This is the rotating top of a drone motor. All heights are below the propeller face. The propeller bolts on with four M4 on a 31 mm circle; a 12.04 mm shaft is pressed through the middle, and its 14 mm head rests on the face and takes the thrust. The bell must bear on the inner ring of a 12 × 28 bearing 23 mm down, inside a fixed lip of 24 mm bore.

A magnet ring, 118 mm inside and 122 outside, hangs from the bell with its top edge 14 mm down. Below lie the fixed parts: a 40 mm column and the stator stack, both 20 mm down, and winding ends between 74 and 103 mm diameter that rise to 15 mm down. Peak torque is 23 N m. The winding needs cooling air, and there is spray. 120 a year.

Shaft bore and magnet seat must run true to each other, so the bell is turned from 6061 bar with both cut in one chucking. The vents and threads follow on the mill.

The 12.00 mm bore grips the shaft with 0.04 mm of interference. A 16 mm collar reaches down to the bearing's inner ring and clears the fixed lip by 4 mm all round. At the rim, a 4 mm high spigot centres the magnet ring for bonding.

The underside is hollowed by 7 mm between 40 and 114 mm diameter. That clears the winding by 4 mm and saves weight, and still leaves 2.5 mm beside the M4 threads, which are 11 mm deep.

Six windows let air through. Of the spokes between them, 7 mm wide and 4.8 mm thick at the rim, each carries 23 N m / (6 × 55 mm) = 70 N. Taken as a 30 mm cantilever, that is about 53 MPa.

The model, in CadQuery:

```python
"""Motor bell. z points up, and the propeller face is at z = 66."""

import math
import cadquery as cq

PITCH = {3: 0.5, 4: 0.7, 5: 0.8, 6: 1.0, 8: 1.25, 20: 1.5}  # metric threads; M20 is fine


def sin(angle):
    return math.sin(math.radians(angle))


def cos(angle):
    return math.cos(math.radians(angle))


def tan(angle):
    return math.tan(math.radians(angle))


def polar(radius, angle):
    return radius * cos(angle), radius * sin(angle)


MOTOR_D, MOTOR_H = 122, 66
BEARING_6001 = (12, 28, 8, 17.1)  # bore, outside, width, inner ring; 2RS with clearance C3, as both rings are pressed
BASE_LIP_Z = 43
RING_TO = 52
RING_BORE = 118
BELL_Z = 48
BELL_THREAD = 11
RELIEF_FROM, RELIEF_TO, RELIEF_DEPTH, RELIEF_CORNER = 20, 57, 7, 2  # room in the bell over the stack and the winding's ends
PROP_CIRCLE = 31
PROP_SCREWS = [polar(PROP_CIRCLE / 2, a) for a in range(45, 360, 90)]
MOTOR_BOND = 0.06


def turned(profile):
    """Revolves (radius, z) corners about the z axis."""
    return cq.Workplane("XZ").polyline(profile).close().revolve(360, (0, 0, 0), (0, 1, 0))


def tap_drill(thread):
    return round(thread - PITCH[thread], 1)


def drilled_depth(thread, depth):
    return depth + 3 * PITCH[thread]


def tapped(thread, depth):
    """Blind tapped hole down from z = 0, with the drill's run-on and its 140 degree point."""
    r, end = tap_drill(thread) / 2, drilled_depth(thread, depth)
    return turned([(0, 0), (thread / 2, 0), (thread / 2, -depth), (r, -depth), (r, -end), (0, -end - r * tan(20))])


def vent(inner, outer, span, spoke, radius, start, end):
    """The window between two spokes, centred on +x."""
    a_in = span / 2 - math.degrees(math.asin(spoke / 2 / inner))
    a_out = span / 2 - math.degrees(math.asin(spoke / 2 / outer))
    return (
        cq.Workplane("XY", origin=(0, 0, start))
        .moveTo(*polar(inner, -a_in))
        .threePointArc((inner, 0), polar(inner, a_in))
        .lineTo(*polar(outer, a_out))
        .threePointArc((outer, 0), polar(outer, -a_out))
        .close()
        .extrude(end - start)
        .edges("|Z")
        .fillet(radius)
    )


RING_SEAT = (RING_BORE - MOTOR_BOND) / 2
BELL_PROFILE = [(BEARING_6001[0] / 2, BASE_LIP_Z), (8, BASE_LIP_Z), (8, BELL_Z), (RING_SEAT - 0.5, BELL_Z), (RING_SEAT, BELL_Z + 0.5),
                (RING_SEAT, RING_TO), (MOTOR_D / 2, RING_TO), (MOTOR_D / 2, 57), (MOTOR_D / 2 - 2, 59), (24, MOTOR_H), (BEARING_6001[0] / 2, MOTOR_H)]
BELL_VENTS = range(0, 360, 60)

relief = (
    cq.Workplane("XY", origin=(0, 0, BELL_Z))
    .circle(RELIEF_TO)
    .circle(RELIEF_FROM)
    .extrude(RELIEF_DEPTH)
    .edges(">Z")
    .fillet(RELIEF_CORNER)
)
bell = turned(BELL_PROFILE).cut(relief)

window = vent(25, 55, 60, 7, 4.5, BELL_Z, MOTOR_H)
for middle in BELL_VENTS:
    bell = bell.cut(window.rotate((0, 0, 0), (0, 0, 1), middle))

screw_hole = tapped(4, BELL_THREAD)
for x, y in PROP_SCREWS:
    bell = bell.cut(screw_hole.translate((x, y, MOTOR_H)))

result = bell
```
